- A fingertip presses this to work a small switch, and must find it without looking.
- Datum: centre of its opening, on the outer face of the top wall; x right, y rear, z up.
- Opening: 4.7 x 3.8 mm, corners R0.75, in a wall 1.2 thick. The button mustn't fall out.
- Below the wall: ribs at x ±3.65, a wall at y 2.4 and the bezel's lip at y -2.4.
- Switch: plunger top at z -3.45, clicks after 0.2 mm, bottoms after 0.3. A rubber pad 3 x 2.4 x 1.5 rests on it and sticks to the button.
- Hard stop: a circuit board's top edge at z -3.4, from y -2.0 to -0.8, with a notch 4.4 wide in its middle. It must take over after 0.65 mm of travel.
- Load: 50 N from a thumb, of which the switch gets about 5.
- 150,000 a year, for indoor use.

At 150,000 a year the cap is injection moulded in ABS, many at a time. It is 4.4 x 3.5 mm, which leaves 0.15 a side in the opening, and stands 1.8 proud so that a finger finds it. The top edge is rounded 0.35.

A flange of 7 x 4.5 x 1.2 keeps it in, with 0.15 mm to the ribs, the rear wall and the lip. At rest it has about 0.3 of free float under the top wall, so tolerances of up to 0.3 mm don't hold the switch down. Its underside is 0.65 above the board.

The flange lands beside the notch on two strips of 1.3 x 0.85 mm: 45 N/2.2 mm² is about 20 MPa, which ABS bears. Its long edges are cut back 0.6 mm, so a cap pressed at its edge clicks before it lands. A pocket 0.8 deep, with 0.15 round the pad, holds the pad in place.

CAD program (FreeCAD, mm):

```python
"""Button cap. The origin is the middle of the flange's top face, 1.55 below the brief's datum at rest; the axes run the same way."""

import math

import FreeCAD as App
import Part
from FreeCAD import Vector

SIDE = 43
HALF = SIDE / 2
CAP_W, CAP_L, CAP_R, CAP_EDGE, CAP_PROUD = 4.4, 3.5, 0.6, 0.35, 1.8
CAP_PITCH = 8.5
SKIN_DRAFT = 1
LEAD_IN = 0.3
FRONT_WALL = 1.5
TALL_RIB = 1.2
FRONT_IN = HALF - FRONT_WALL
CAP_PLAY = 0.15
FLANGE_W, FLANGE_L, FLANGE_T, FLANGE_RELIEF = CAP_PITCH - TALL_RIB - 2 * CAP_PLAY, 4.5, 1.2, 0.6
KEY_PAD = (3, 2.4)
KEY_PAD_SUNK = 0.8
KEY_PAD_PLAY = 0.15
CAP_SEAT_Z = FRONT_IN - 0.05


def rounded_rectangle(width, length, radius, z=0):
    """Wire of a rectangle with round corners, centred on the Z axis."""
    x, y = width / 2 - radius, length / 2 - radius
    corners = [(x, y, 0), (-x, y, 90), (-x, -y, 180), (x, -y, 270)]
    arcs = [Part.makeCircle(radius, Vector(cx, cy, z), Vector(0, 0, 1), a, a + 90) for cx, cy, a in corners]
    edges = []
    for i, arc in enumerate(arcs):
        following = arcs[(i + 1) % 4]
        edges += [arc, Part.makeLine(arc.Vertexes[-1].Point, following.Vertexes[0].Point)]
    return Part.Wire(edges)


height = HALF + CAP_PROUD - CAP_SEAT_Z
inset = height * math.tan(math.radians(SKIN_DRAFT))
cap = Part.makeLoft([
    rounded_rectangle(CAP_W, CAP_L, CAP_R),
    rounded_rectangle(CAP_W - 2 * inset, CAP_L - 2 * inset, CAP_R - inset, height),
], True, True)
cap = cap.makeFillet(CAP_EDGE, [e for e in cap.Edges if e.CenterOfMass.z > height - 0.01])

# flange
flange = Part.Face(rounded_rectangle(FLANGE_W, FLANGE_L, CAP_R)).extrude(Vector(0, 0, -FLANGE_T))
cap = cap.fuse(flange).removeSplitter()

# its long edges are relieved, so that a cap that rocks clicks before it lands
for s in (-1, 1):
    y = s * FLANGE_L / 2
    relief = Part.makePolygon([
        Vector(-FLANGE_W, y, -FLANGE_T),
        Vector(-FLANGE_W, y, -FLANGE_T + LEAD_IN),
        Vector(-FLANGE_W, y - s * FLANGE_RELIEF, -FLANGE_T),
        Vector(-FLANGE_W, y, -FLANGE_T),
    ])
    cap = cap.cut(Part.Face(relief).extrude(Vector(2 * FLANGE_W, 0, 0)))

# pocket for the pad
pocket = rounded_rectangle(*(size + 2 * KEY_PAD_PLAY for size in KEY_PAD), CAP_R, -FLANGE_T)
cap = cap.cut(Part.Face(pocket).extrude(Vector(0, 0, KEY_PAD_SUNK)))

result = cap.removeSplitter()
Part.show(result)
```
